The job is to carry silicone at 0.7 MPa from a valve's seat down to its outlet fitting, and to come off easily for service. The datum is the end face of the 25 mm upper body's spigot. Upwards from there the spigot has a 19.95 mm pilot with an O-ring 2 to 4 mm up, an M22 x 1 thread from 10 mm and a shoulder at 18.5 mm. That end face must land metal to metal, and the plastic seat inside it, 14.9 mm across, must not drop out. A 9 mm valve head reaches 12.1 mm below the datum. The outlet fitting's shoulder lies 31.5 mm below it; the fitting has a G1/4 stud 12 mm long, with a 2 mm O-ring on an 11.3 mm neck next to the shoulder. Both joints are tightened to 10 N m with spanners. We need 1,500 a year.

I turn it from 6061, 25 mm across to continue the upper body, and anodise it. One 11.8 mm bore serves as tapping size for G1/4 and as the glue's passage, with 1.4 mm all round the valve head. It is smaller than the seat, so the socket's floor traps the seat.

The socket is 17 mm deep against an 18.5 mm spigot. The spigot therefore lands on the floor, and 1.5 mm stays open outside. The relief below the M22 thread leaves the thinnest wall, 1.4 mm; the joint's pull of about 3 kN makes 29 MPa there.

At the outlet a pocket 14.5 mm across and 3 mm deep squeezes the 2 mm O-ring to 1.6 mm, and a tapered mouth leads it in. The spanner flats, 22 mm across, end 0.5 mm below the socket's floor, so they don't thin its wall.

The part in FreeCAD (millimetres):

```python
"""Lower body. z = 0 is the outlet end, and z goes up; the brief's datum, the spigot's end face, lands on the socket's floor at z = 31.5."""

from math import radians, tan

import FreeCAD as App
import Part
from FreeCAD import Vector

EDGE = 0.3
LEAD = 0.5                                   # lead-in chamfers
TAN30 = tan(radians(30))
JOINT_THREAD = (22, 1)                       # the spigot lands on the socket's floor, which leaves a gap between the bodies
PIPE_THREAD, PIPE_CORE = (13.157, 1.337), 11.8             # ISO 228 G1/4
RELIEF_H = 0.7
BODY_D = 25
LOWER_L = 48.5
NOSE_L, FLAT_AF, FLAT_Z, FLAT_L = 4, 22, 8, 23
PILOT_D = 20
SOCKET_FLOOR_Z, SOCKET_THREAD_L, SOCKET_RELIEF_W = 31.5, 8, 1.85
OUTLET_TAP_L = 15
OUTLET_POCKET_D, OUTLET_POCKET_H, OUTLET_POCKET_LEAD = 14.5, 3, 0.8
SOCKET_RELIEF = (JOINT_THREAD[0] + 0.2, LOWER_L - SOCKET_THREAD_L - SOCKET_RELIEF_W, SOCKET_RELIEF_W)


def land(d, z0, z1, below=0.0, above=0.0, slope=1.0):
    """Outline points (diameter, z) of a turned step, chamfered at its lower and upper end; slope is radial over axial."""
    start = [(d - 2 * below * slope, z0), (d, z0 + below)] if below else [(d, z0)]
    return start + ([(d, z1 - above), (d - 2 * above * slope, z1)] if above else [(d, z1)])


def hollow(d, z0, z1, below=0.0, above=0.0, slope=1.0):
    """The same for a bore, whose chamfers open outward."""
    return land(d, z0, z1, below, above, -slope)


def core(thread):
    """The tap drill."""
    return round(thread[0] - thread[1], 2)


LOWER_OUTLINE = [(BODY_D - 2 * NOSE_L * TAN30, 0), *land(BODY_D, NOSE_L, LOWER_L, above=EDGE)]
LOWER_SOCKET = [*hollow(PILOT_D, SOCKET_FLOOR_Z, SOCKET_RELIEF[1] - LEAD / TAN30), *hollow(core(JOINT_THREAD), SOCKET_RELIEF[1], LOWER_L, above=RELIEF_H)]
OUTLET_POCKET = hollow(OUTLET_POCKET_D, 0, OUTLET_POCKET_H, below=OUTLET_POCKET_LEAD, slope=TAN30)


def section(points):
    """A closed face in the XZ plane through points (diameter, z)."""
    corners = [Vector(d / 2, 0, z) for d, z in points]
    return Part.Face(Part.makePolygon(corners + corners[:1]))


def half(outline):
    """The face between an outline and the axis."""
    return section([(0, outline[0][1])] + outline + [(0, outline[-1][1])])


def groove(sizes, open_to):
    """The face of a square groove, from its root to the diameter open_to."""
    root, z, width = sizes
    return section([(root, z), (open_to, z), (open_to, z + width), (root, z + width)])


def turned(face):
    """The face revolved about the Z axis."""
    return face.revolve(Vector(0, 0, 0), Vector(0, 0, 1), 360)


def cut_flats(shape, across, z, length):
    """Two spanner flats that face +X and -X."""
    waste = Part.makeBox(across, 2 * across, length, Vector(across / 2, -across, z))
    return shape.cut(waste).cut(waste.rotated(Vector(0, 0, 0), Vector(0, 0, 1), 180))


body = turned(half(LOWER_OUTLINE))
body = body.cut(Part.makeCylinder(PIPE_CORE / 2, LOWER_L))
body = body.cut(turned(half(LOWER_SOCKET)))
body = body.cut(turned(groove(SOCKET_RELIEF, PILOT_D)))
body = body.cut(Part.makeCylinder(JOINT_THREAD[0] / 2, SOCKET_THREAD_L, Vector(0, 0, LOWER_L - SOCKET_THREAD_L)))
body = body.cut(turned(half(OUTLET_POCKET)))
body = body.cut(Part.makeCylinder(PIPE_THREAD[0] / 2, OUTLET_TAP_L))
body = cut_flats(body, FLAT_AF, FLAT_Z, FLAT_L)

result = body.removeSplitter()
Part.show(result)
```
